A small drone's folding arm turns by hand on this pin, which also ties the body's two shells together. 800,000 are needed a year.

Heights above the floor, on the pivot's axis, in mm:
- Upper lug: 3.5 hole from z 20.4 to 22; above it a recess 7.8 across, flush at z 23. A key 2 wide reaches in to 2.8 from the axis.
- Arm bearings: 3.6 bore at z 19.25 to 20.25; 3.2 bore at z 16.4 to 19.15.
- Lower lug: socket 2.92 across flats, z 13.3 to 14.8. A 1.4 tapping screw comes up through its floor to z 17.3.
- Side load from the arm: 21 N between the lugs.
- It must stay in place while the body is turned over, and must not turn with the screw.

Acetal runs on the arm's plastic without grease and takes a tapping screw, so I mould the pin in it. It drops in from above, and I step it from 3.4 to 3 mm at about z 19. The thin end then passes the upper bores freely and is tight only in its socket.

With 21 N in the middle of the 5.6 mm between supports, the moment is 21 × 5.6 / 4 = 29 N·mm. On a 3 mm shank with a 1.4 mm screw in it, that is about 12 MPa, well within acetal.

The head is 7 mm across and 1 mm thick, flush with the lug, and a 2.1 mm notch takes the key. The length under the head is 8.7 mm. It may come out slightly short but never long, or the screw could not close the shells.

The screw bites 4 mm. I core the 1.1 mm pilot 8.5 mm deep, so that the shank has an even wall.

The model, in CadQuery:

```python
"""Pivot pin."""

import cadquery as cq

LEAD_IN = 0.3
TOP_LUG_Z1 = 23
HEAD_D = 7
HEAD_H = 1
KEY_W = 2
KEY_BITE = 0.7
PIN_D1 = 3.4
PIN_D2 = 3
PIN_Z0 = 13.3
PIN_STEP_Z = 19.2
SCREW_D = 1.4
PILOT_D = 1.1


def turned(*points):
    """A solid of revolution about z, from the corners (r, z) of its section."""
    return cq.Workplane("XZ").polyline(points).close().revolve(360, (0, 0, 0), (0, 1, 0))


def pilot(depth):
    """The cored hole for a tapping screw, with its lead-in."""
    return turned((0, 0), (SCREW_D / 2, 0), (PILOT_D / 2, 0.2), (PILOT_D / 2, depth), (0, depth))


def make_pivot_pin():
    """Its length under the head is held 0.1 short at most and never long, so that the screw closes the shells' seam."""
    head_z = TOP_LUG_Z1 - HEAD_H
    pin = turned((0, PIN_Z0), (PIN_D2 / 2 - LEAD_IN, PIN_Z0), (PIN_D2 / 2, PIN_Z0 + 0.4), (PIN_D2 / 2, PIN_STEP_Z - 0.2), (PIN_D1 / 2, PIN_STEP_Z + 0.1), (PIN_D1 / 2, head_z),
                 (HEAD_D / 2, head_z), (HEAD_D / 2, TOP_LUG_Z1), (0, TOP_LUG_Z1))
    pin = pin.faces(">Z").edges().chamfer(0.15)
    key = (
        cq.Workplane("XY")
        .box(2, KEY_W + 0.1, HEAD_H, centered=(False, True, False))
        .translate((-HEAD_D / 2 + KEY_BITE + 0.05 - 2, 0, head_z))
    )
    return pin.cut(key).cut(pilot(head_z - PIN_Z0 - 0.2).translate((0, 0, PIN_Z0)))


result = make_pivot_pin()
```
